- Level beam on top of a solar tracker's mast. It carries the outer two of three hinges about which the module table tilts.
- Datum: the beam's middle, on the mast. Hinge supports sit at -1680, 0 and +1680, each 260 long.
- The beam passes through openings 86 wide and 86 high in these supports.
- Each support has two vertical fitted bolts with 17 mm shanks, 105 either side of its centre. They are tightened hard.
- Braces carry the outer supports' vertical load.
- Sideways, wind pushes each outer hinge with up to 8 kN. Only the beam resists this, held at the middle support's bolts.
- Open air for decades. 300 a year.

Sideways bending decides the section. From hinge to the middle support's bolt is 1680 - 105 = 1575 mm, so 8 kN gives 12.6 kN m. An 80 x 80 x 8 hollow section has 44 cm³ and sees about 285 MPa; S355 yields at 355. With a 6 mm wall it would be near 340, too close. An 80 section also leaves 6 mm in the 86 openings for zinc and for the beam's bow.

The length of 3620 ends flush with the outer supports. Six vertical holes of 25 go right through. They are wider than the bolts because a thick tube is welded into each, which keeps the walls from being crushed and is reamed to fit the shank. The holes lie in the middle of top and bottom, near the neutral axis for sideways bending, so they cost little strength. The beam itself is only sawn and drilled in a jig; it is galvanised once the tubes are welded in.

The part in OpenSCAD (millimetres):

```openscad
// Crossbeam.

$fn = 96;

BEAM_W = 80;
BEAM_WALL = 8;
BEAM_L = 3620;
BEAM_BOLT_X = 105;
BEAM_SLEEVE = [25, 4.5];
RAFTER_X = 1680;
eps = 0.1;

function beam_bolts() =
    [for (k = [-1, 0, 1], side = [-1, 1]) [k * RAFTER_X + side * BEAM_BOLT_X, 0, BEAM_W / 2]];

module drill(spots, d, depth) {
    for (spot = spots)
        translate(spot - [0, 0, depth + eps])
            cylinder(d = d, h = depth + 2 * eps);
}

module rounded_rectangle(w, h, r) {
    offset(r = r)
        square([w - 2 * r, h - 2 * r], center = true);
}

// EN 10219 hollow section.
module box_section(w, h, wall) {
    difference() {
        rounded_rectangle(w, h, 2 * wall);
        rounded_rectangle(w - 2 * wall, h - 2 * wall, wall);
    }
}

difference() {
    rotate([90, 0, 90])
        linear_extrude(height = BEAM_L, center = true)
            box_section(BEAM_W, BEAM_W, BEAM_WALL);
    drill(beam_bolts(), BEAM_SLEEVE[0], BEAM_W);
}
```
